This sink cools the 18 W main chip of a network switch. Taking the centre of the sink's underside as datum, the chip's 30 mm square lid lies below a 0.5 mm thermal pad; the board has 3.0 mm holes 26 mm to each side and 22 mm to front and rear for push pins with 2.9 mm shanks and 5.6 mm heads, whose 4.6 mm springs need a seat 4 mm up; the case lid is 30.7 mm up, and air walls leave a channel 105 mm wide. At least 1.5 l/s of air at about 48 °C blows from front to rear, and 20,000 are needed a year.

Air runs straight through, so one constant section serves: an extrusion in aluminium 6063, sawn to 60 mm, drilled and anodised.

It fills the channel, 101.4 mm wide and 29.5 mm high, and leaves 1.2 mm under the lid so that a light push doesn't reach the chip. The base is 4 mm thick, as the springs need.

Fins stand at 4 mm pitch, 1.4 mm thick at the root and 1.1 mm at the tip. The 2.6 mm gap at the root is just over a tenth of their 25.5 mm height, which an extrusion die can bear.

One fin is left out on each side, over the pins. That opens 6.6 mm for heads and springs without any milling.

The 24 fins left give 0.073 m². At a cautious 15 W/m²K, 18 W raises the sink 18 / (15 x 0.073) = 16 K above the air.

CAD program (FreeCAD, mm):

```python
"""Switch heat sink."""

import FreeCAD as App
import Part
from FreeCAD import Vector

M3_CLEAR = 3.2
SINK_BASE, SINK_H = 4, 29.5
FIN_PITCH, FIN_ROOT, FIN_TIP, FIN_R = 4, 1.4, 1.1, 0.5
CHIP_SINK = {"fins": 26, "length": 60, "pins": [(sx * 26, sy * 22) for sx in (-1, 1) for sy in (-1, 1)]}


def sink_section(sink):
    """Corners of the extruded profile; one fin is left out on each side for the push pins."""
    fins = [(i - (sink["fins"] - 1) / 2) * FIN_PITCH for i in range(sink["fins"])]
    half = fins[-1] + FIN_ROOT / 2
    comb = [(x + s * w / 2, z) for x in fins if x not in [dx for dx, _ in sink["pins"]]
            for s, w, z in ((-1, FIN_ROOT, SINK_BASE), (-1, FIN_TIP, SINK_H), (1, FIN_TIP, SINK_H), (1, FIN_ROOT, SINK_BASE))]
    return [(-half, 0), (half, 0), *reversed(comb[1:-1])]


sink = CHIP_SINK

corners = [Vector(x, -sink["length"] / 2, z) for x, z in sink_section(sink)]
section = Part.Face(Part.makePolygon([*corners, corners[0]]))

body = section.extrude(Vector(0, sink["length"], 0))
long_edges = [e for e in body.Edges if e.BoundBox.YLength > sink["length"] / 2]
body = body.makeFillet(FIN_R, long_edges)

holes = [Part.makeCylinder(M3_CLEAR / 2, SINK_H, Vector(x, y, 0)) for x, y in sink["pins"]]
result = body.cut(holes)

Part.show(result)
```
